- Closes the underside of a gripper's cover round the moving jaws, goes on from below after the other covers, and must come off for service.
- Datum: gripper axis; fingertips z = 0; jaws travel along x.
- Jaw guide: 40 x 21 mm, down to z = 47.2; it must stay open below. From z = 48.8 up, its housing is 40 x 35 mm, with end plates out to x = ±22. The fingers' tops pass at z = 46.
- Body above: about 68 x 48 mm, in two shells whose lower edges end at z = 51.2. Over the middle 17.2 mm, round the hooks, they are cut away up to z = 56.9.
- Each shell has a springy hook, 9 mm wide, at y = ±20.7. Its barb points outward by 0.75 mm and catches at z = 49.8.
- Corner panels meet it on mitres from x = ±18.2, z = 56.8 to x = ±24, z = 52.4.
- Two end flaps swing on 1.5 mm pins along y at x = ±27.2, z = 48.9. Each pin is free over its middle 6.4 mm. Ledges on the shells, at z = 51.2, lie 0.3 mm above the flaps' knuckles.
- Knocks from fixtures and hands; 1,500 a year.

The fingers pass at z = 46, so the underside lies at z = 47, with a 1.5 mm floor and a 4.5 mm radius round the outer edge. The opening is 40.6 x 21.3 mm, just clear of the guide. It is a thin, curved ring with many small seats, so it is moulded. PA6-GF30 keeps it stiff, because the shells' hooks do the bending.

Two ledges inside catch those hooks. Under each is a window 15.2 mm wide through which a blade pushes the hook free, and a small recess in the floor gives its tip room to swing. Narrow ribs at x = ±12 take the shells' lower edges between themselves and the wall, so the joint cannot bulge.

For the flaps there are two blocks 6 mm wide, which fit the free middle of each pin. Their 1.7 mm slots are open at the top, so the rim picks up both pins as it rises into place. The shells' ledges then keep the pins from lifting out, and the flaps need no screws.

The model, in CadQuery:

```python
"""Bottom rim."""

import math
import cadquery as cq

SEAM = 0.2  # between neighbouring covers
THIN_WALL = 1.5  # corner panels, rim and flaps
BODY_ROWS = [(42, 32.6, 23.2), (85, 36.2, 25.4), (128, 37.5, 26.5)]  # height, half length, half width
FACE_R, END_R, CORNER_R = 120, 46, 6
BOTTOM_Z, BOTTOM_R = 47, 4.5
SHELL_Z = (51.2, 123.5)  # heights of the shells' ends; the lower one lies inside the rim
RIM_EDGE = [(18.2, 56.8), (24, 52.4)]  # x, z: the mitre between rim and panel
PRY_HALF, PRY_Y = 7.6, (19.2, 21.6)
HOOK_Y = 20.7
HOOK_HALF = 4.5
HOOK_Z = (48.1, 49.8)
HOOK_ROOM = (18.3, 47.8)  # y, z: a recess in the rim's floor, into which a hook's tip swings
LIP_RIB_X, LIP_RIB_Y, LIP_RIB_Z = (11.4, 12.6), (18.4, 20), 53  # in the rim, behind the shells' lower edge
FLAP_PIN = (1.5, 14)
PIN_PLAY = 0.2
DOOR_EDGE = [(9.6, 68.5), (17.1, 52.4)]  # y, z
DOOR_HINGE = (27.2, 48.9)
KNUCKLE_R = 2
SEAT_HALF = 3
CORE_HALF = (20, 13)
RAIL_REBATE = (10.5, 48.7)
FAR = 70  # beyond every piece
SIDES = (-1, 1)


def at_x(x):
    """A workplane across x: its axes are y and z."""
    return cq.Workplane("YZ", origin=(x, 0, 0))


def at_y(y):
    """A workplane across y: its axes are x and z, and it faces -y."""
    return cq.Workplane("XZ", origin=(0, y, 0))


def block(x, y, z):
    """A box between two values on each axis."""
    size = [abs(b - a) for a, b in (x, y, z)]
    return cq.Workplane("XY").box(*size, centered=False).translate((min(x), min(y), min(z)))


def both_sides(points):
    """A half outline completed by its mirrored half."""
    return [*points, *((-u, v) for u, v in reversed(points))]


def body_section(z, a, b, inset):
    """The body's outline at height z, half length a and half width b, moved in by inset."""
    face_centre, end_centre = cq.Vector(0, b - FACE_R, z), cq.Vector(a - END_R, 0, z)
    span, near, far = end_centre - face_centre, FACE_R - CORNER_R, END_R - CORNER_R
    along = (near**2 - far**2 + span.Length**2) / (2 * span.Length)
    across = cq.Vector(span.y, -span.x, 0).normalized()
    corner = face_centre + span.normalized() * along + across * math.sqrt(near**2 - along**2)
    to_face, to_end, r = (corner - face_centre).normalized(), (corner - end_centre).normalized(), CORNER_R - inset
    quarter = [corner + to_end * r, corner + (to_face + to_end).normalized() * r, corner + to_face * r]
    half = [*quarter, cq.Vector(0, b - inset, z), *(cq.Vector(-p.x, p.y, z) for p in reversed(quarter)), cq.Vector(inset - a, 0, z)]
    ring = [*half, *(cq.Vector(-p.x, -p.y, z) for p in half), half[0]]
    return cq.Wire.assembleEdges([cq.Edge.makeThreePointArc(*ring[k:k + 3]) for k in range(0, 16, 2)])


def skin(inset=0):
    """The body's outer form, or one that lies inset under it."""
    return cq.Workplane(obj=cq.Solid.makeLoft([body_section(*row, inset) for row in BODY_ROWS]))


def foot(inset=0):
    """The lower end of the body, with its rounded bottom edge."""
    return (
        skin(inset)
        .intersect(block((-FAR, FAR), (-FAR, FAR), (BOTTOM_Z + inset, DOOR_EDGE[0][1] + 8)))
        .faces("<Z").edges().fillet(BOTTOM_R - inset)
    )


def grown(points, by):
    """The corners of an outline whose sides are moved out by so much."""
    ring = [cq.Vector(u, v, 0) for u, v in points]
    side = math.copysign(1, sum(a.cross(b).z for a, b in zip(ring, ring[1:] + ring[:1])))
    moved = []
    for k, p in enumerate(ring):
        n, m = (cq.Vector(d.y, -d.x, 0).normalized() * side for d in (p - ring[k - 1], ring[(k + 1) % len(ring)] - p))
        q = p + (n + m) * (by / (1 + n.dot(m)))
        moved.append((q.x, q.y))
    return moved


def rim_zone(grow=0):
    """All below the rim's upper edge."""
    edge = both_sides([*RIM_EDGE, (FAR, RIM_EDGE[1][1]), (FAR, 0)])
    return at_y(FAR).polyline(grown(edge, grow)).close().extrude(2 * FAR)


def door_zone(grow=0):
    """The end of the body that a sensor flap takes up."""
    (top_y, top_z), (low_y, low_z) = DOOR_EDGE
    edge = both_sides([(top_y - 0.4, top_z), (low_y, low_z), (low_y, 0)])
    return at_x(DOOR_HINGE[0] - KNUCKLE_R - grow).polyline(grown(edge, grow)).close().extrude(FAR)


x, z = DOOR_HINGE
door = door_zone(SEAM / 2)
rim = foot().intersect(rim_zone(-SEAM / 2)).cut(foot(THIN_WALL)).cut(door).cut(door.mirror("YZ"))
core = foot(THIN_WALL / 2)

for s in SIDES:
    ledge = [(s * PRY_Y[1], BOTTOM_Z), (s * PRY_Y[1], HOOK_Z[1] + 0.05), (s * (HOOK_Y + 0.05), HOOK_Z[1] + 0.05), (s * (HOOK_Y + 0.05), HOOK_Z[1] + 1.2), (s * 23, HOOK_Z[1] + 4.6), (s * 23, BOTTOM_Z)]
    rim = rim.union(at_x(-PRY_HALF).polyline(ledge).close().extrude(2 * PRY_HALF).intersect(core))

    # Ribs that take the shell's lower edge between them and the wall
    back, face = LIP_RIB_Y
    rib = [(back - 0.2, BOTTOM_Z), (back, LIP_RIB_Z), (face - 0.6, LIP_RIB_Z), (face, SHELL_Z[0] + 0.8), (face, SHELL_Z[0] - 0.3), (24, SHELL_Z[0] - 0.3), (24, BOTTOM_Z)]
    for start in (LIP_RIB_X[0], -LIP_RIB_X[1]):
        rim = rim.union(
            at_x(start)
            .polyline([(s * y, height) for y, height in rib]).close()
            .extrude(LIP_RIB_X[1] - LIP_RIB_X[0])
            .intersect(core)
        )

# Open seats for the pins of the sensor flaps
r, slot = z - BOTTOM_Z, (FLAP_PIN[0] + PIN_PLAY) / 2
seat_end = block((-FAR, FAR), (SEAT_HALF - THIN_WALL, FAR), (0, FAR))
for s in SIDES:
    seat = (
        at_y(SEAT_HALF)
        .polyline([(s * (x - 3.4), BOTTOM_Z), (s * (x + r), BOTTOM_Z), (s * (x + r), z + 1), (s * (x - r), z + 1), (s * (x - r), z - 0.4), (s * (x - 3.4), z - 0.4)])
        .close()
        .extrude(2 * SEAT_HALF)
        .edges(cq.selectors.NearestToPointSelector((s * (x + r), 0, BOTTOM_Z)))
        .fillet(r - 0.01)
    )
    pin_slot = at_y(SEAT_HALF).center(s * x, z + 2).slot2D(4 + 2 * slot, 2 * slot, 90).extrude(2 * SEAT_HALF)
    seat = seat.cut(pin_slot)
    rim = rim.union(seat).cut(seat.intersect(seat_end))

rim = rim.cut(
    cq.Workplane("XY", origin=(0, 0, BOTTOM_Z))
    .box(2 * CORE_HALF[0] + 0.6, 2 * RAIL_REBATE[0] + 0.3, THIN_WALL, centered=(True, True, False))
    .edges("|Z").fillet(0.5)
)

for s in SIDES:
    # Under the ledges for the shells' hooks; a blade frees the hooks through them.
    rim = rim.cut(block((-PRY_HALF, PRY_HALF), (s * PRY_Y[0], s * PRY_Y[1]), (BOTTOM_Z - 1, HOOK_Z[1] + 0.05)))
    rim = rim.cut(block((-HOOK_HALF - 0.5, HOOK_HALF + 0.5), (s * HOOK_ROOM[0], s * PRY_Y[0]), (HOOK_ROOM[1], HOOK_Z[1])))

result = rim
```
